Under the sharpener's control box hangs a cooling fan with its inlet facing the bench. Fingers feel for the box's edge there, so the inlet needs a guard that costs little air. We need 20 a year.

Datum: the fan's inlet face and its axis. The fan is 40 × 40 × 10 mm with a 37.4 mm opening, and its rotor starts 0.5 mm behind the inlet face. It has four 3.5 mm holes on a 32 mm square. Beyond them, 10 mm behind the inlet face, are M3 threads 3 mm deep, which have to hold fan and guard together.

The box leans by 15°. The bench is 10.7 mm below the inlet face at its lower edge and 21 mm at its upper edge, and all the air comes in through that gap.

Standard screws settle the thickness. An M3 × 16 passes the fan's 10 mm and fills the 3 mm thread, which leaves 3 mm for the guard. At the low edge that keeps more than 7 mm over the bench for the air.

The grille is seven bars each way, 0.8 mm wide at 4.8 mm pitch. The openings are 4 mm square, and about 70% of the fan's opening stays free. The rotor runs 3.5 mm behind the guard's outer face, and for a 4 mm square ISO 13857 asks 2 mm of distance. Four bars each way, 1.2 mm wide at 8 mm pitch, would leave about 74% free, but a fingertip enters their 6.8 mm squares, for which the standard asks 15 mm, 11.5 mm more than there is. Bars as deep as the plate, 3 mm, are stiff in spite of their width.

A rim 2 mm high and 1.6 mm thick reaches over the fan's frame with 0.2 mm of play. It centres the guard while the four screws go in.

PETG, printed lying on the outer face: the bars are laid straight on the bed, the rim grows upward, and nothing needs support.

The part in CadQuery (millimetres):

```python
"""Fan guard, drawn upside down. It lies on the fan's inlet at z = 0, z runs from there towards the bench, and its rim locates it on the frame."""

import cadquery as cq

FINE = 0.5  # broken outer edges
PLAY = 0.2  # a side, between the rim and the fan's frame
CLEAR = {2: 2.4, 3: 3.4, 4: 4.5, 5: 5.5}  # clearance holes

FAN_S = 40  # side of the square frame
FAN_T = 10  # depth of the frame
FAN_P = 32  # pitch of the four screw holes
FAN_BORE = 37.4  # air duct's inner diameter
FAN_INSERT, FAN_SCREW_LONG = 3, 16
GUARD_THICK, GUARD_RIM, GUARD_BARS = FAN_SCREW_LONG - FAN_T - FAN_INSERT, (1.6, 2), (0.8, 4.8, 7)  # rim: wall, height; bars: width, pitch, count; their openings of 4 keep fingertips off the rotor

inside, (wall, rim), (bar, pitch, count) = FAN_S + 2 * PLAY, GUARD_RIM, GUARD_BARS
outside = inside + 2 * wall

openings = (
    cq.Workplane("XY")
    .circle(FAN_BORE / 2)
    .extrude(GUARD_THICK)
    .cut(cq.Workplane("XY").rarray(pitch, 1, count, 1).rect(bar, FAN_S).extrude(GUARD_THICK))
    .cut(cq.Workplane("XY").rarray(1, pitch, 1, count).rect(FAN_S, bar).extrude(GUARD_THICK))
)

guard = (
    cq.Workplane("XY", origin=(0, 0, -rim))
    .box(outside, outside, rim + GUARD_THICK, centered=(True, True, False))
    .edges()
    .chamfer(FINE)
    .cut(cq.Workplane("XY").rect(inside, inside).extrude(-rim))
    .cut(openings)
    .cut(cq.Workplane("XY").rarray(FAN_P, FAN_P, 2, 2).circle(CLEAR[3] / 2).extrude(GUARD_THICK))
)

result = guard
```
